A small indoor robot has four gearmotors, each standing on a 3 mm chassis plate and clamped between two of these parts, so 160 are needed a year. The gearbox is 22.5 mm high and 18.8 mm thick, with its axle at half height. Two 3.1 mm cross holes lie 8.75 mm above and below axle height, 20.5 mm behind the axle, and M3 × 30 screws with lock nuts pass through both parts and the case. The plate has an opening 10.3 mm long for each part, 3.3 mm wide at the inner one and open to the plate's edge at the outer one. On the side away from the gearbox, the inner opening runs into a cut-out 13 mm long and 10 mm wide, because the lower nut reaches below the plate's top. The wheel pushes the gearbox up, so the part must hold the plate to it. Over a bump one part can take 25 N, all on the side toward the axle. At least 10 mm must stay free between the part and the floor, which lies 33 mm below the axle.

The part hangs the plate from the gearbox, so I make it a T that is pushed up through the plate, with its head bearing underneath. The 10 mm stem has 0.3 mm of play in the opening. The head is 16 mm wide, which gives a 3 mm shoulder on each side, and 2.5 mm deep. It ends 16.25 mm above the floor.

At worst one shoulder takes all 25 N. With the force 1.5 mm out on a section 3 mm thick and 2.5 mm deep, that is 25 × 1.5 / 3.1 = 12 MPa. Acetal stands that, and it doesn't crack at the sharp inner corners as acrylic would.

The outline is flat, so it is laser-cut from 3 mm sheet. With two tabs, the screws clamp 24.8 mm and leave 5.2 mm for the nut. The 3.4 mm holes keep 3 mm of material or more to the sides and the top.

The part in build123d (millimetres):

```python
"""Motor tab. Its head bears under the lower plate, and y = 0 is the height of the axle"""

from build123d import *

M3_CLEAR = 3.4
WHEEL_D = 66
AXLE_Z = WHEEL_D / 2
GEARBOX_W = 22.5
MOTOR_BOLT_PITCH = 17.5
PLATE_T = 3
PLATE_TOP = AXLE_Z - GEARBOX_W / 2
PLATE_Z = PLATE_TOP - PLATE_T
PLATE_R = 2
TAB_W, TAB_TOP, TAB_HEAD_W, TAB_HEAD_H = 10, 13.5, 16, 2.5  # T-tab; its top is measured from the axle

with BuildPart() as tab:
    with BuildSketch() as outline:
        with Locations((0, PLATE_Z - AXLE_Z)):
            Rectangle(TAB_W, TAB_TOP + AXLE_Z - PLATE_Z, align=(Align.CENTER, Align.MIN))
            Rectangle(TAB_HEAD_W, TAB_HEAD_H, align=(Align.CENTER, Align.MAX))
        rows = outline.vertices().group_by(Axis.Y)
        fillet(rows[0] + rows[-1], PLATE_R)
        with GridLocations(0, MOTOR_BOLT_PITCH, 1, 2):
            Circle(M3_CLEAR / 2, mode=Mode.SUBTRACT)
    extrude(amount=PLATE_T)

result = tab.part
```
